- This piece closes the well in which a robot's waist motor stands upright; the motor's encoder cap sticks out through it.
- Datum: the motor's axis, seen from above.
- Seat: a cast rim, x from −76 to 76 and y from −82 to 112, with corner radii of 22 mm at the low-y end and 30 mm at the other. M4 threads at (±42, −75) and (±42, 105). A foam gasket, squeezed to 2 mm, lies between.
- Encoder cap: 84 mm across, at (0, 0).
- Grease pipe: 15 mm head at (−34, 71).
- Another motor's lead passes at (44, 81), plug first; its slit grommet needs a 28 mm hole.
- No load beyond the gasket's push and a hand. Dust and spatter, IP54.
- 1,000 a year.

The piece is flat and only has to press foam onto a rim, so 2 mm DC01 sheet is enough. It is cut by laser, deburred in the tumbler and painted black.

The outline follows the rim, so no edge stands out to catch a sleeve. The encoder cap gets an 86 mm hole and the grease pipe a 17 mm one. That 1 mm all round lets the cover drop over both without touching, and the foam hugging them does the sealing. The lead's hole is 28 mm, as its grommet asks, so the finished lead goes through before the grommet closes round it.

Four 4.5 mm holes take M4 screws. All holes are plain, so nothing follows the laser but deburring and paint.

CAD program (FreeCAD, mm):

```python
"""Well cover."""

import FreeCAD as App
import Part
from FreeCAD import Vector

CENTRE = [(0, 0)]


def grid(us, vs):
    return [(u, v) for u in us for v in vs]


CLEAR = {4: 4.5}  # ISO 273
ENCODER_D = 84  # of the large motors' caps
PIPE_HEAD_D = 15
LID_T = 2
WELL_HOLES, WELL_GROMMET = grid((-42, 42), (-75, 105)), (44, 81)
PLUG_WAY = 28
J1_FILL = [(-34, 71)]


def well_rim(thickness):
    x, y0, y1 = 76, -82, 112
    rim = Part.makeBox(2 * x, y1 - y0, thickness, Vector(-x, y0, 0))
    for y, radius in ((y0, 22), (y1, 30)):
        corners = [e for e in rim.Edges
                   if abs(e.CenterOfMass.y - y) < 0.01 and abs(e.CenterOfMass.z - thickness / 2) < 0.01]
        rim = rim.makeFillet(radius, corners)
    return rim


def pierced(plate, thickness, *holes):
    """A flat plate; holes are (diameter, spots)."""
    cutters = [Part.makeCylinder(d / 2, thickness + 2, Vector(u, v, -1))
               for d, spots in holes for u, v in spots]
    return plate.cut(cutters)


result = pierced(
    well_rim(LID_T),
    LID_T,
    (CLEAR[4], WELL_HOLES),
    (ENCODER_D + 2, CENTRE),
    (PIPE_HEAD_D + 2, J1_FILL),
    (PLUG_WAY, [WELL_GROMMET]),
)
Part.show(result)
```
